One side of a robot's wrist is an open room for cables and the end of a motor, and this cover protects it from knocks. On the joint face, from the wrist's tilt axis with x toward the tool, the wrist is round with a 118 mm radius and tapers to 168 mm wide at x = −495; M6 threads lie at (109.5, 0), (48, ±98.5), (−91, ±107.5), (−227, ±104), (−367, ±89) and (−495, ±74) mm. The motor, 130 mm square, is centred at x = −333 and stands 19 mm above the face, and its two plugs, at x = −404, y = ±16 and pointing rearward, must stay visible with the cover on; all sockets are sealed, every kilogram here loads the arm, and 500 are needed a year.

The cover is a long shallow dome that follows the wrist's outline. Mass counts, so it is aluminium A356. A casting gives the domed shape and thick rim together; at 500 a year sand suits a piece 649 mm long, where a die would hardly pay back.

The roof is 6 mm thick and its inside is 29 mm above the joint, 10 mm clear of the motor. The sides slope inward, which gives the mould its draft and leaves no sharp corner to catch.

The rim is about 17 mm wide. Eleven screws bear on spot faces 9 mm above the joint, so M6 × 20 screws do.

A slot 96 × 40 mm with round ends lies over the plugs, centred at x = −447. It is left open, since the sockets below are sealed. Two 5 mm vents sit further forward. Two flat ridges, 5 mm high, run along the roof and bring the total height to 40 mm.

The model, in build123d:

```python
"""Wrist cable cover. The wrist's tilt axis is at x = 887 here and the joint face at y = 132, with the roof toward +y; z runs across the wrist, as y does in the brief."""

import functools
import math
from typing import NamedTuple
from build123d import *

UP = (0, 0, 1)
LEFT = (0, 1, 0)
RIGHT = (0, -1, 0)


class Holes(NamedTuple):
    """Holes from spots on a face that looks along up. kind: drill, tap or ream. over: metal above the spots. fine: the pitch, if not coarse."""
    name: str
    kind: str
    spots: list
    up: tuple
    d: float
    depth: float
    over: float = 0.0
    fine: float = 0.0

    @property
    def pitch(self):
        return self.fine or PITCH.get(self.d, 0)

    @property
    def drill(self):
        return {"drill": self.d, "ream": round(self.d) - 0.2, "tap": self.d - self.fine if self.fine else TAP_DRILL.get(self.d)}[self.kind]

    @property
    def drill_depth(self):
        return self.depth + {"drill": 0, "ream": 2, "tap": 2 * self.pitch}[self.kind]


class Spotfaces(NamedTuple):
    """Flat floors for screw heads at the spots."""
    name: str
    spots: list
    up: tuple
    d: float
    height: float


class Seat(NamedTuple):
    """A round face or bore with its floor at at. cored: the opening that is there already. fit: to size H7, with a lead-in."""
    name: str
    at: tuple
    up: tuple
    d: float
    height: float
    cored: float = 0.0
    fit: bool = False


class Flat(NamedTuple):
    """A faced pad or rim between two opposite corners."""
    name: str
    low: tuple
    high: tuple
    up: tuple


class BackFace(NamedTuple):
    """A square motor pad that is faced from behind, through its pilot bore; up is the side of the bore."""
    name: str
    at: tuple
    up: tuple


class Mark(NamedTuple):
    """An engraved line between two points of a face."""
    name: str
    start: tuple
    end: tuple
    up: tuple


def polar(radius, angle):
    return radius * math.cos(math.radians(angle)), radius * math.sin(math.radians(angle))


def mirrored(half):
    """An outline from its half on the positive side of the second coordinate."""
    return [*half, *[(p[0], -p[1], *p[2:]) for p in reversed(half) if p[1]]]


FOREARM = 887
STOCK = 3
LEAD_IN = 0.8
MARK_DEPTH = 0.5
PITCH = {3: 0.5, 4: 0.7, 5: 0.8, 6: 1.0, 8: 1.25, 10: 1.5, 12: 1.75, 16: 2.0, 20: 2.5, 24: 3.0}
TAP_DRILL = {3: 2.5, 4: 3.3, 5: 4.2, 6: 5.0, 8: 6.8, 10: 8.5, 12: 10.2, 16: 14.0, 20: 17.5, 24: 21.0}
CLEAR = {3: 3.4, 4: 4.5, 5: 5.5, 6: 6.6, 8: 9.0, 10: 11.0, 12: 13.5, 16: 17.5, 20: 22.0, 24: 25.0}
MOTOR_PAD = (134, 34.5)  # across, corner radius
CHEEK = [(FOREARM, 0, 118), (700, 20, 97), (394, 48, 36), (392, 0, 36), (394, -48, 36), (700, -20, 97)]  # circles: x, z, radius
CABLE_SPLIT = 132
CHEEK_SPOTS = mirrored([(FOREARM + 109.5, 0), (FOREARM + 48, 98.5), (796, 107.5), (660, 104), (520, 89), (392, 74)])
CABLE_COVER = [(-STOCK, 0), (12, 1), (27, 11), (35, 32)]
COVER_WALL, COVER_SEAT = 6, 9
COVER_RIDGES, RIDGE_HEIGHT = [(376, 660), (825, 972)], 5
COVER_SLOT, COVER_VENTS = (440, 96, 40), [(742, 36), (742, -36)]


def ridge_tops(levels, joint, side):
    y = joint + side * (levels[-1][0] + RIDGE_HEIGHT)
    return Flat("ridges", (COVER_RIDGES[0][0], y, -80), (COVER_RIDGES[1][1], y, 80), (0, side, 0))


def on_side(spots, y):
    return [(x, y, z) for x, z in spots]


CABLE_COVER_CUTS = [
    Flat("joint face", (355, CABLE_SPLIT, -119), (FOREARM + 119, CABLE_SPLIT, 119), RIGHT),
    ridge_tops(CABLE_COVER, CABLE_SPLIT, 1),
    Holes("cover screws", "drill", on_side(CHEEK_SPOTS, CABLE_SPLIT), RIGHT, CLEAR[6], COVER_SEAT + 2),
    Spotfaces("screw heads", on_side(CHEEK_SPOTS, CABLE_SPLIT + COVER_SEAT), LEFT, 11, 23),
    Holes("vents", "drill", on_side(COVER_VENTS, CABLE_SPLIT + CABLE_COVER[-1][0]), LEFT, 5, COVER_WALL + 1),
]


def side_plane(y):
    """The plane of x and z at y."""
    return Plane.XZ.offset(-y)


def outline(points, plane=Plane.XY, inset=0.0, flowing=False):
    """A face through corners (u, v) or (u, v, radius), drawn in by inset. flowing: parabolas round the corners, as in a section of a sculpted casting."""
    flat = [Vector(p[0], p[1]) for p in points]
    sense = math.copysign(1, sum(a.cross(b).Z for a, b in zip(flat, flat[1:] + flat[:1])))
    bends = []
    for k, p in enumerate(points):
        come, go = (flat[k] - flat[k - 1]).normalized(), (flat[(k + 1) % len(flat)] - flat[k]).normalized()
        turn = math.atan2(come.cross(go).Z, come.dot(go))
        left = Vector(-(come + go).Y, (come + go).X).normalized()
        corner = flat[k] + left * (sense * inset / math.cos(turn / 2))
        if len(p) > 2 and abs(turn) > 1e-6:
            r = max(p[2] - inset * sense * math.copysign(1, turn), 1)
            reach, sag = r * abs(math.tan(turn / 2)), math.copysign(r / math.cos(turn / 2) - r, turn)
            bends.append([corner - come * reach, corner if flowing else corner + left * sag, corner + go * reach])
        else:
            bends.append([corner])
    return face_of(bends, plane, Edge.make_bezier if flowing else Edge.make_three_point_arc)


def hull(circles, plane=Plane.XY, inset=0.0):
    """A face stretched round circles (u, v, radius) that are listed anticlockwise."""
    normals = [math.atan2(b[1] - a[1], b[0] - a[0]) - math.acos((a[2] - b[2]) / math.dist(a[:2], b[:2])) for a, b in zip(circles, circles[1:] + circles[:1])]
    bends = []
    for k, (u, v, r) in enumerate(circles):
        sweep = (normals[k] - normals[k - 1]) % math.tau
        bends.append([Vector(u, v) + Vector(polar(r - inset, math.degrees(normals[k - 1] + sweep * t))) for t in (0, 0.5, 1)])
    return face_of(bends, plane)


def face_of(bends, plane, curve=Edge.make_three_point_arc):
    """A face from sharp corners (one point) and arcs (three), with straight lines between them."""
    bends = [[plane.from_local_coords(p) for p in bend] for bend in bends]
    edges = []
    for bend, following in zip(bends, bends[1:] + bends[:1]):
        if len(bend) > 1:
            edges.append(curve(*bend))
        if (following[0] - bend[-1]).length > 1e-6:
            edges.append(Edge.make_line(bend[-1], following[0]))
    return Face(Wire(edges))


def oblong(u0, u1, v0, v1, radius):
    return [(u0, v0, radius), (u1, v0, radius), (u1, v1, radius), (u0, v1, radius)]


def disc(radius, low, high, bore=0.0):
    return [(bore, low), (radius, low), (radius, high), (bore, high)]


def prism(face, way, length, mode=Mode.ADD):
    extrude(face, amount=length, dir=way, mode=mode)


def seats(spots, up, link=Location()):
    return [link * Plane(p, z_dir=up).location for p in spots]


def cutter(cut):
    """The room that one machined feature takes, along z."""
    if isinstance(cut, Holes):
        tip = cut.drill_depth + cut.drill / 2 * math.tan(math.radians(20))
        drilled = [(cut.drill / 2, -cut.depth), (cut.drill / 2, -cut.drill_depth)] if cut.kind != "drill" else []
        profile = [(0, cut.over + 0.5), (cut.d / 2, cut.over + 0.5), (cut.d / 2, -cut.depth), *drilled, (0, -tip)]
    elif isinstance(cut, Seat) and cut.fit:
        profile = [(0, 0), (cut.d / 2, 0), (cut.d / 2, cut.height - LEAD_IN), (cut.d / 2 + LEAD_IN + 0.5, cut.height + 0.5), (0, cut.height + 0.5)]
    else:
        profile = disc(cut.d / 2, 0, cut.height + 0.5)
    return Solid.revolve(outline(profile, Plane.XZ), 360, Axis.Z)


def machine(cuts):
    """Takes the faces, bores and holes of a list out of the part."""
    tools = []
    for cut in cuts:
        if isinstance(cut, Flat):
            margin = Vector(*(1 - abs(u) for u in cut.up))
            a, b = Vector(cut.low) - margin, Vector(cut.high) + margin + Vector(cut.up) * 3 * STOCK
            tools.append(Solid.make_box(*(abs(v) for v in b - a), Plane(tuple(map(min, a, b)))))
        elif isinstance(cut, BackFace):
            half = MOTOR_PAD[0] / 2 + 0.5
            tools.append(Solid.extrude(outline(oblong(-half, half, -half, half, MOTOR_PAD[1] + 0.5), Plane(cut.at, x_dir=UP, z_dir=cut.up)), Vector(cut.up) * -2 * STOCK))
        elif isinstance(cut, Mark):
            line = Vector(cut.end) - Vector(cut.start)
            plane = Plane(cut.start, x_dir=line, z_dir=cut.up)
            tools.append(Solid.make_loft([hull([(0, 0, r), (line.length, 0, r)], plane.offset(r - MARK_DEPTH)).outer_wire() for r in (0.03, 2 * MARK_DEPTH)], ruled=True))
        else:
            tool = cutter(cut)
            tools += [p * tool for p in seats([cut.at] if isinstance(cut, Seat) else cut.spots, cut.up)]
    if tools:
        add(tools, mode=Mode.SUBTRACT)


def wrist_cover(levels, joint, side):
    """A long domed cover with its ridges, solid."""
    shell = Solid.make_loft([hull(CHEEK, side_plane(joint + side * h), inset).outer_wire() for h, inset in levels], ruled=True)
    top = joint + side * levels[-1][0]
    with BuildPart() as skin:
        add(shell.fillet(14, [e for e in shell.edges() if abs((e @ 0).Y - (e @ 1).Y) < 1e-4 and side * ((e @ 0).Y - joint) > 0]))
        for x0, x1 in COVER_RIDGES:
            loft([outline(oblong(x0, x1, -32, 32, 14), side_plane(top + side * h), inset) for h, inset in ((-9, 0), (RIDGE_HEIGHT + STOCK, 12))], ruled=True)
    return skin.part


@functools.cache
def cable_cover_skin():
    return wrist_cover(CABLE_COVER, CABLE_SPLIT, 1)


@functools.cache
def cable_cover_room():
    floor = CABLE_COVER[-1][0] - COVER_WALL
    x, long, wide = COVER_SLOT
    with BuildPart() as room:
        loft([hull(CHEEK, side_plane(CABLE_SPLIT + h), inset) for h, inset in ((-5, 17), (floor - 8, 18), (floor, 33))], ruled=True)
        prism(hull([(x + s * (long - wide) / 2, 0, wide / 2) for s in (1, -1)], side_plane(CABLE_SPLIT + 10)), LEFT, 35)
    return room.part


with BuildPart() as cover:
    add(cable_cover_skin())
    add(cable_cover_room(), mode=Mode.SUBTRACT)
    machine(CABLE_COVER_CUTS)

result = cover.part
```
